Needed: the long member inside each track that joins the wheels to the hull; 400 a year. Measure x rearward from its middle and heights from the floor.

- Two pivot tubes, 35.8 mm across, lie crosswise at x ±340, height 231.
- Three crosswise 14 mm rods take the upper roller: x ±36 at height 250, and x 0 at 221. The roller's side plates are 80.6 mm apart.
- Hull plates, 6 mm thick, stand on its top at height 265, at x -517, -409, -204, 206 and 402.
- Idler supports stand there at x 437 and 506, the last 12 mm thick.
- Bogie stops lie beneath, with their faces at height 193.

One pivot may push up with 4.2 kN. The idler pushes forward with 8 kN at height 328; the hull takes this near the front. Mud and stones are constant.

I take 80 × 60 × 4 mm rectangular tube in S235, 1,040 mm long, so that it runs under all the supports on its top. The 80 mm width fits between the roller's plates with 0.3 mm a side. Stock tube may be 0.8 mm over, though, and would then not go in: where the plates sit, any tube wider than 80.2 mm must be ground down to that, by 0.3 mm a side at most, which also leaves room for the paint.

The pivot hole decides the height. It is 36 mm across and must break through the flat of the side wall, not the rounded corner. With 8 mm corners the flat ends 22 mm from the centre, and the hole reaches 21.9 mm below it.

That hole is also the weakest section. The idler's push acts 93 mm above the centre and gives 744 N m; the pivot load gives about 180 N m between its two hull plates. It bends the tube the other way, but I add it to stay on the safe side. Over 16,600 mm³, plus 8,000 N on 730 mm², that is some 67 MPa, before the welded-in tube helps. The tube is sawn, then cut straight through both walls for pivots and rods.

Rod holes of 14 mm, the rods' own size, would leave no play to slide a rod through both walls, so the three are 14.2 mm. The upper two reach 22.1 mm above the centre, 0.1 mm past the flat, where the corner has hardly begun to curve.

With open ends, mud would pack inside and rust the tube. A 3 mm plate, 76 × 56 mm with 6 mm corners, is therefore welded all round onto each end, which makes the beam 1,046 mm long; the 2 mm step round the plate takes the weld. Two 5 mm holes in the underside, at x ±470, are vent and drain. They lie there because the bogie stops stick out under the ends, where their welds and the mud on them would block a hole low in the plate.

CAD program (OpenSCAD, mm):

```openscad
// Track beam. x runs rearward from its middle; z = 0 is the tube's centre, 235 above the floor.

$fn = 96;

CARCASS = 13;
LUG_H = 13;
WHEEL_D = 200;
TRACK_PLAY = 0.1;
WHEEL_Z = LUG_H + CARCASS + TRACK_PLAY + WHEEL_D / 2;
BOGIE_X = 340;
ROCKER_DROP = 105;
PIVOT_Z = WHEEL_Z + ROCKER_DROP;
PIVOT_TUBE_D = 36;
ROLLER_Z = 355;
CARRIER_HOLES = [[-36, -105], [36, -105], [0, -134]];
BEAM_BOSS_D = 14;
BEAM_W = 80;
BEAM_H = 60;
BEAM_WALL = 4;
BEAM_HALF = 520;
BEAM_Z = 235;
BOSS_PLAY = 0.2;  // lets a rod slide through both walls
END_T = 3;        // plates that keep mud out
END_STEP = 2;     // the step round them takes the weld
VENT_D = 5;       // vents and drains in the underside, clear of the bogie stops
VENT_X = 470;

// A bar along x with rounded long edges, centred on the origin.
module rounded_bar(w, h, r, length) {
    rotate([90, 0, 90])
        linear_extrude(length, center = true)
            offset(r = r)
                square([w - 2 * r, h - 2 * r], center = true);
}

// A bore along y through both side walls.
module cross_bore(d, x, z) {
    translate([x, 0, z])
        rotate([90, 0, 0])
            cylinder(d = d, h = 2 * BEAM_W, center = true);
}

difference() {
    union() {
        rounded_bar(BEAM_W, BEAM_H, 2 * BEAM_WALL, 2 * BEAM_HALF);
        // the end plates stand out past the tube
        rounded_bar(BEAM_W - 2 * END_STEP, BEAM_H - 2 * END_STEP,
                    2 * BEAM_WALL - END_STEP, 2 * (BEAM_HALF + END_T));
    }

    // hollow of the tube, closed by the end plates
    rounded_bar(BEAM_W - 2 * BEAM_WALL, BEAM_H - 2 * BEAM_WALL, BEAM_WALL, 2 * BEAM_HALF);

    for (x = [-BOGIE_X, BOGIE_X])
        cross_bore(PIVOT_TUBE_D, x, PIVOT_Z - BEAM_Z);

    for (p = CARRIER_HOLES)
        cross_bore(BEAM_BOSS_D + BOSS_PLAY, p[0], ROLLER_Z + p[1] - BEAM_Z);

    for (x = [-VENT_X, VENT_X])
        translate([x, 0, -BEAM_H])
            cylinder(d = VENT_D, h = BEAM_H);
}
```
